A conduit shear cuts by rocking this part up between two fixed jaws, 5.4 mm apart, to lift a strip from a plastic wall up to 6 mm thick. Take the pivot as datum, on a 5.98 mm pin in a 10 mm wide room with a 0.5 mm shim each side. The jaws' cutting plane passes below the pivot, 14.5 mm from it, and falls 15° towards the rear; the jaws reach from 36.3 to 8.8 mm ahead of the pivot along it. A tappet with a 6 mm stem is clamped through the tail 26 mm behind the pivot, its seat 9.3 mm above it, and drives the tail 1 mm up and down, 40 times a second. The cut is 1,400 N, centred 23 mm ahead of the pivot. Cables lie under the wall, so it may hang no more than 15 mm below the jaws. Grit is usual, and users regrind it. 2,000 a year, plus spares.

Two edges shear at once and have to stay sharp in grit, so it is O1 tool steel, profiled with its holes, hardened through to about 60 HRC, ground and blackened.

The nose is 5 mm thick, which leaves 0.2 mm to each jaw. The hub is 8.97 mm: with two shims it fills the 10 mm room but for 0.03 mm. A 0.5 mm radius at the step keeps it from cracking in the quench.

The edge rises at 25°, so it enters the wall gradually. At half stroke the tip is 9 mm under the jaws and it rises 1.4 mm from there, so it never comes up into a 6 mm wall. The flanks are relieved by 4° below the edges.

From the straight edge one tangent arc runs into the hub. A corner there would be a notch in the most bent section. The belly is a smooth arc, about 13 mm below the jaws at its lowest, and is meant to slide over the cables. Sharp edges there, in hard steel that rocks 40 times a second, can cut a cable's sheath, so the belly's edges and those of the nose's blunt front are rounded to 0.5 mm, after grinding. On the belly the rounding stops 1 mm short of the rear end, which stays inside the slit. The cut starts nearly 4 mm behind the tip, so it loses nothing. Whoever regrinds the rake face must round the tip again.

The part in CadQuery (millimetres):

```python
"""Blade, at half stroke. The built part's origin is the pivot's middle; x runs to the rear, y is up and z lies along the pin.
The places of crank, nose, tappet, pivot and tail below are measured in the same directions, but from the motor's axis at the head's rear face.

u runs back from the nose along the head's sole and v is up from it; the sole lies 3 mm above the jaws' cutting plane.
"""

from math import cos, radians, sin, tan
import cadquery as cq

TILT = 15  # of the jaws' cutting plane to x
CRANK_PIN = (-23.5, -11)
CAM_L = 9.8
CRANK_CLIP = CRANK_PIN[1] - CAM_L - 0.2
NOSE = (-80, -20)
TAPPET_X = (CRANK_CLIP + CRANK_PIN[1]) / 2
PIVOT = (-42, -18.3)
PIVOT_D = 6
BLADE_T = 5
HUB_T = 8.97
HUB_R = 8
STEP_R = 8.3
STEP_FILLET = 0.5
TIP_V, RAKE, EDGE_END, FLANK_RELIEF, FLANK_L = -12, 25, 20, 4, 34.4  # closed, the tip stays under a wall of 6
THROAT_END = 168  # degrees round the hub; the throat is one ground arc from the edge to there, so the neck has no notch
BELLY = [(0.5, -13.8), (18.5, -13.3), (33, -3)]
BELLY_ROUND = 0.5  # on the edges that rub on cables
TAIL, TAIL_Z, TAIL_HOLE = (TAPPET_X - 7, TAPPET_X + 6.5), (-17, -9), 6.2
SOLE = cq.Location((NOSE[0], 0, NOSE[1]), (0, TILT, 0))


def on_blade(u, v):
    """A point over the sole, in the blade's own coordinates about its pivot."""
    x, _, z = (SOLE * cq.Location((u, 0, v))).toTuple()[0]
    return (x - PIVOT[0], z - PIVOT[1])


def on_edge(u, over=0):
    return on_blade(u, TIP_V + u * tan(radians(RAKE)) + over)


def blade_outline(stock=0):
    """The finished outline; stock, if given, is added on the rake face, in the throat and on the tappet's seat."""
    def on_hub(angle, r=HUB_R):
        return (r * cos(radians(angle)), r * sin(radians(angle)))
    (x0, x1), (y0, y1) = [x - PIVOT[0] for x in TAIL], [z - PIVOT[1] for z in TAIL_Z]
    return (
        cq.Workplane("XY")
        .moveTo(*on_blade(*BELLY[0]))
        .lineTo(*on_edge(0, stock))
        .lineTo(*on_edge(EDGE_END, stock))
        .tangentArcPoint(on_hub(THROAT_END, HUB_R + stock), relative=False)
        .threePointArc(on_hub((THROAT_END + 100) / 2), on_hub(100))
        .lineTo(x0, y1 + stock)
        .lineTo(x1, y1 + stock)
        .lineTo(x1, y0)
        .lineTo(x0, y0)
        .lineTo(*on_hub(-62))
        .threePointArc(on_hub(-71), on_hub(-80))
        .lineTo(*on_blade(*BELLY[2]))
        .threePointArc(on_blade(*BELLY[1]), on_blade(*BELLY[0]))
        .close()
    )


edge = cq.Vector(*on_edge(EDGE_END)) - cq.Vector(*on_edge(0))
flank = cq.Plane(origin=(*on_edge(0), BLADE_T / 2), xDir=edge, normal=(0, 0, 1))
relief = (  # the flanks fall away under both cutting edges
    cq.Workplane(flank)
    .transformed(rotate=(FLANK_RELIEF, 0, 0))
    .moveTo(-10, -20)
    .box(FLANK_L + 10, 20, 3, centered=False)
)
step = (  # the nose is thinner; the round corner keeps it from cracking in the quench
    cq.Workplane("XY", origin=(0, 0, BLADE_T / 2))
    .polyline([(0, 0), (-10, 6), (-60, 6), (-60, -30), (8, -30)])
    .close()
    .extrude(3)
    .cut(cq.Workplane("XY", origin=(0, 0, BLADE_T / 2)).circle(STEP_R).extrude(3))
    .edges("%CIRCLE")
    .edges("<Z")
    .fillet(STEP_FILLET)
)

blade = blade_outline().extrude(HUB_T / 2, both=True)
for cut in step, relief:
    blade = blade.cut(cut).cut(cut.mirror("XY"))
front = (  # what works under the jaws; the belly's rounding stops at its rear end, inside the slit
    cq.Workplane("XY")
    .polyline([(0, -24), (-18, 0), (-60, 0), (-60, -24)])
    .close()
    .extrude(HUB_T, both=True)
)
nose = blade.intersect(front)
nose = nose.faces("<X").edges().add(nose.edges("%ELLIPSE")).fillet(BELLY_ROUND)  # the ellipses are the belly's two long edges
blade = blade.cut(front).union(nose)
blade = blade.cut(cq.Workplane("XY").circle(PIVOT_D / 2).extrude(HUB_T, both=True))
blade = blade.cut(
    cq.Workplane("XZ", origin=(TAPPET_X - PIVOT[0], 0, 0))
    .circle(TAIL_HOLE / 2)
    .extrude(20, both=True)
)

result = blade
```
